A motion platform for magnetic instruments stands on the floor on several supports like this one; hoses pass between them under the base plate.

- Hold the base's underside 84.1 mm above the floor.
- Two M12 floor studs pass through it, 60.5 mm either side of its middle. They run on through 14 mm holes in the base, and each is tightened to 15 kN from above.
- On the same line the base has two M6 threads, 10.5 mm deep, 22 mm either side of the middle, to keep the part in place during transport.
- The base covers at least 85 mm either way from the middle along that line.
- Fitters must be able to get a pinch bar under it to shift the platform.
- Non-magnetic; dry indoor floor.
- 30 a year.

The part is a clamped spacer, so a solid block does the job. Aluminium 6061-T6 is non-magnetic, and at 30 a year I profile it from plate and drill it from top and sole.

It measures 151 by 38 mm, which leaves 12 mm beside each 14 mm stud hole and 8 mm beyond it. The lower ends are cut back by 40 mm at 45 degrees, to let the pinch bar in. That leaves a sole 71 mm long, and the studs come out through the slopes. Bending reaches 15,000 × (60.5 − 17.75) = 641,000 N mm; on the 33,000 mm³ left at the M6 holes that is 19 MPa. Under both studs the floor sees 30,000 / 2,500 = 12 MPa.

The two M6 screws go in from below. Their counterbores run 43 mm deep, so 41 mm remains under the heads and a 50 mm screw takes 9 mm of thread in the base.

CAD program (FreeCAD, mm):

```python
"""Foot. Two floor studs pass through it and clamp it between base and floor; a pinch bar goes under its raked ends"""

import FreeCAD as App
import Part
from FreeCAD import Vector

CLEAR = {4: 4.5, 5: 5.5, 6: 6.6, 8: 9, 10: 11, 12: 13.5}
DECK = 100  # top of the base; the hoses pass under it
BASE_T = 15.88
ANCHOR_D = 14
ANCHORS_R = (612, 733)
FOOT_L, FOOT_W, FOOT_RAKE = 151, 38, 40  # one under each pair of anchor holes
FOOT_R, FOOT_H = sum(ANCHORS_R) / 2, DECK - BASE_T
FOOT_ANCHORS = [(0, FOOT_R - r) for r in ANCHORS_R]
FOOT_SCREWS = [(0, s * 22) for s in (-1, 1)]
FOOT_GRIP = 41
SINK_D = 11

x0, y1 = -FOOT_W / 2, FOOT_L / 2
profile = Part.makePolygon([
    Vector(x0, -y1 + FOOT_RAKE, 0),
    Vector(x0, y1 - FOOT_RAKE, 0),
    Vector(x0, y1, FOOT_RAKE),
    Vector(x0, y1, FOOT_H),
    Vector(x0, -y1, FOOT_H),
    Vector(x0, -y1, FOOT_RAKE),
    Vector(x0, -y1 + FOOT_RAKE, 0),
])
foot = Part.Face(profile).extrude(Vector(FOOT_W, 0, 0))

for x, y in FOOT_ANCHORS:
    foot = foot.cut(Part.makeCylinder(ANCHOR_D / 2, FOOT_H + 2, Vector(x, y, -1)))

for x, y in FOOT_SCREWS:
    foot = foot.cut(Part.makeCylinder(CLEAR[6] / 2, FOOT_H + 2, Vector(x, y, -1)))
    # the screw heads sink in from below
    foot = foot.cut(Part.makeCylinder(SINK_D / 2, FOOT_H - FOOT_GRIP + 1, Vector(x, y, -1)))

result = foot
Part.show(result)
```
